The front sill is the lowest front member of a laboratory furnace's cabinet on castors. Positions in mm are from the middle of its top front edge.
- Side sills, 40 wide and 50 high, meet it at the cabinet's corners, 470 to each side.
- Posts 40 square stand on it, centred 20 back, at 450 to each side and 74 left.
- Floor bearers 32 square butt against its back at 250 left and 150 right, tops level.
- A floor pan laps its top from 23 back.
- Castor gussets, 6 thick, meet its back with their undersides 50 below the top.
- Two doors turn on 4 mm pins that enter from above, 418 to each side and 9 back, to a depth of 6.2.
- Load: half the furnace's 240 kg, taken as 1,200 N midway between castors 822 apart.
- Indoors, with occasional water splashes; 40 a year.

Forty a year pays for no tooling, so the sill is sawn from 40 x 50 x 2 mm box tube in S235 and welded into the frame.

The 50 mm height spans from the gussets' undersides to the floor pan. With 1,200 N at mid-span the moment is 1,200 × 822 / 4 = 247 N·m. The tube's section modulus is 4.8 cm³, which gives 51 MPa, far below the steel's 235.

Both ends are mitred at 45 degrees, from 940 mm at the front to 860 at the back. The side sills close them, so no open tube end shows and none needs a cap. The posts then stand across the welded corners.

The door pins turn directly in the sill, in 4.2 mm holes that leave 0.2 mm of play. These go through the top wall only: the pins end 6.2 mm down, far above the lower wall. Under each pin the lower wall has an 8 mm drain hole, 418 to each side and 9 back. With a whole lower wall, splashes that run in past the pins couldn't leave the welded tube, and would rust it from inside; in a 5 mm hole a drop can hang. There, outside the castors, the drain holes cost no strength at mid-span.

The part in build123d (millimetres):

```python
"""Front sill. The origin is the middle of the tube, 20 behind and 25 below the middle of its top front edge; +y is to the back."""

from build123d import *

UP = (0, 0, 1)
RIGHT = (1, 0, 0)
BACK = (0, 1, 0)
ORIGIN, SIDES, CUT = (0, 0, 0), (-1, 1), Mode.SUBTRACT
WIDTH = 940
DEPTH = 600
POST, SILL_H, TUBE_WALL, TUBE_R = 40, 50, 2, 3
POST_Y = (DEPTH - POST) / 2
INNER_X = WIDTH / 2 - POST
DOOR_GAP = 3
PIVOT_IN = 9
PIVOT_D = 4
DRAIN_D = 8
PIVOT_X = INNER_X - DOOR_GAP - PIVOT_IN
PIVOT_Y = PIVOT_IN - DEPTH / 2


def at(point, z=UP, x=None):
    """A place with its z along a direction."""
    return Location(Plane(origin=point, z_dir=z, x_dir=x or (BACK if abs(Vector(z).X) > 0.999 else RIGHT)))


def raised(sketch, z0, z1, on=None, mode=Mode.ADD):
    """Extrudes a sketch from z0 to z1 of a place."""
    plane = Plane(on or Location()).offset(z0)
    extrude(plane * sketch, amount=z1 - z0, dir=plane.z_dir, mode=mode)


def boss(d, z0, z1, points=((0, 0),), on=None, mode=Mode.ADD):
    with BuildSketch() as s:
        with Locations(*points):
            Circle(d / 2)
    raised(s.sketch, z0, z1, on, mode)


def holes(d, z0, z1, points=((0, 0),), on=None):
    boss(d, z0, z1, points, on, CUT)


def outline(points):
    """A polygon; a third number rounds that corner."""
    with BuildSketch() as s:
        Polygon(*[p[:2] for p in points], align=None)
        for p in points:
            if len(p) > 2:
                fillet(s.vertices().sort_by_distance((*p[:2], 0))[0], p[2])
    return s.sketch


def box_tube(w, h, length, mitred=False):
    """Box tube along x, w across and h high; mitres shorten the +y side."""
    with BuildSketch() as s:
        RectangleRounded(w, h, TUBE_R)
        RectangleRounded(w - 2 * TUBE_WALL, h - 2 * TUBE_WALL, TUBE_R - TUBE_WALL, mode=CUT)
    raised(s.sketch, -length / 2, length / 2, at(ORIGIN, RIGHT))
    for k in SIDES if mitred else ():
        raised(outline([(k * (length / 2 + 1), -w / 2 - 1), (k * (length / 2 + 1), w / 2 + 1), (k * (length / 2 - w - 1), w / 2 + 1)]), -h, h, mode=CUT)


with BuildPart() as p:
    box_tube(POST, SILL_H, WIDTH, mitred=True)
    pins = [(k * PIVOT_X, PIVOT_Y + POST_Y) for k in SIDES]
    holes(PIVOT_D + 0.2, 0, SILL_H, pins)
    holes(DRAIN_D, -SILL_H, 0, pins)  # let out the water that runs in past the pins

result = p.part
```
